This shaft is the elbow of a palletizing arm. Positions run along it from the arm's middle, left negative, in mm.

The upper arm's ears span 150 to 205 on each side. The left one, bored 92, must hold the shaft fast. In the right one, bored 90, slides a sleeve with a 70 bore, from 132 to 212, which a KM13 nut (M65x2) pushes to set the bearings. The lower arm turns on two 70 bore tapered bearings, cone backs at ±132, with 90 bore seals outside them and 70 bore ones inside, which run on the bare shaft from 91 to 101 on each side.

At −325 hangs a spring balancer on two 55 bore bearings, backs at −301 and −349, with a 70 bore seal inboard. At +296 sits a bracket on two more, backs at 243 and 349, behind a spacer that starts at 227. Both ends take KM11 nuts (M55x2).

Loads: 50 kN from the lower arm, 23 kN at the balancer, 24 kN at the bracket. 300 a year.

One shaft for all three pivots keeps them in line, so I make it in one piece, 722 mm long. It goes in from the left, so every diameter right of the press seat is smaller than the one before: 92, 90, 70, M65, 55. The 92 mm seat is 0.09 mm over its bore and is pressed in up to a 104 mm collar. It is larger than the 90 mm seal track, which therefore passes through the ear unmarked. A sharp leading edge, 0.09 mm over the bore, would shave it, so the seat begins with a lead-in, 4 mm long at 5°. It enters at 91.4 mm, 0.6 mm under the bore, and leaves 51 of the ear's 55 mm at full size.

The collar carries on to the balancer's seal, because that overhang bends most at the ear: 23 kN × 120 mm on 92 mm is 36 MPa. The tightest place is the step down to 55 mm at the bracket: 24 kN × 69 mm gives about 100 MPa. Quenched and tempered 42CrMo4 takes that even with the notch at the corner.

It is turned from bar. Seats and seal tracks are ground between centres, so both ends have a 60° centre hole, 7 mm deep. The collar stays in the open and is painted.

The model, in CadQuery:

```python
"""Elbow shaft, along Z from its left end: Z = 0 lies at -361 from the arm's middle."""

import math
import cadquery as cq

LEAD_IN = 0.8
TIGHTER = 0.09
PIVOT_BEARING_BORE = 55
ELBOW_BEARING_BORE = 70
PIVOT_SEAL_BORE = 70
ELBOW_SEAL_BORE, ELBOW_SEAL_WIDTH = 90, 12
ELBOW_NUT_BORE = 65
EAR_SEAT = 92
PRONG_OUT = 145
EAR_IN = 150
EAR_OUT = 205
HUB_OUT = 360

ELBOW_BACK = PRONG_OUT - ELBOW_SEAL_WIDTH - 1
ELBOW_NUT_SEAT, ELBOW_STEP, ELBOW_END = 212, 227, HUB_OUT + 1
# diameter, length and chamfered ends of each step
ELBOW_SHAFT = [
    (PIVOT_BEARING_BORE, 60, "<Z"),
    (PIVOT_SEAL_BORE, 14, "<Z"),
    (104, 82, "<Z or >Z"),
    (EAR_SEAT + TIGHTER, EAR_OUT - EAR_IN, None),
    (ELBOW_SEAL_BORE, EAR_IN - ELBOW_BACK, ">Z"),
    (ELBOW_BEARING_BORE, ELBOW_BACK + ELBOW_NUT_SEAT - 3, ">Z"),
    (ELBOW_NUT_BORE, ELBOW_STEP - ELBOW_NUT_SEAT + 3, ">Z"),
    (PIVOT_BEARING_BORE, ELBOW_END - ELBOW_STEP, ">Z"),
]
CENTRE_HOLE = 7  # depth of the 60 degree centre in each of its ends
SEAT_LEAD, SEAT_SLOPE = 4, math.tan(math.radians(5))  # the press seat's lead-in: its length, and its fall in radius per mm

shaft = cq.Workplane("XY")
z = 0
for diameter, length, ends in ELBOW_SHAFT:
    step = cq.Workplane("XY", origin=(0, 0, z)).circle(diameter / 2).extrude(length)
    if ends:
        step = step.edges(ends).chamfer(LEAD_IN)
    shaft = shaft.union(step) if z else step
    z += length

seat, tip = (EAR_SEAT + TIGHTER) / 2, ELBOW_END - EAR_IN  # the press seat's radius, and where its leading end lies
lead = (
    cq.Workplane("XZ")
    .polyline([
        (seat + SEAT_SLOPE, tip - SEAT_LEAD - 1),
        (seat + SEAT_SLOPE, tip + 1),
        (seat - (SEAT_LEAD + 1) * SEAT_SLOPE, tip + 1),
    ])
    .close()
    .revolve(360, (0, 0, 0), (0, 1, 0))
)

centre_radius = CENTRE_HOLE * math.tan(math.radians(30))
left_centre = cq.Solid.makeCone(centre_radius, 0, CENTRE_HOLE)
right_centre = cq.Solid.makeCone(
    centre_radius, 0, CENTRE_HOLE, pnt=cq.Vector(0, 0, 2 * ELBOW_END), dir=cq.Vector(0, 0, -1)
)

result = shaft.cut(lead).cut(cq.Workplane(obj=left_centre)).cut(cq.Workplane(obj=right_centre))
```
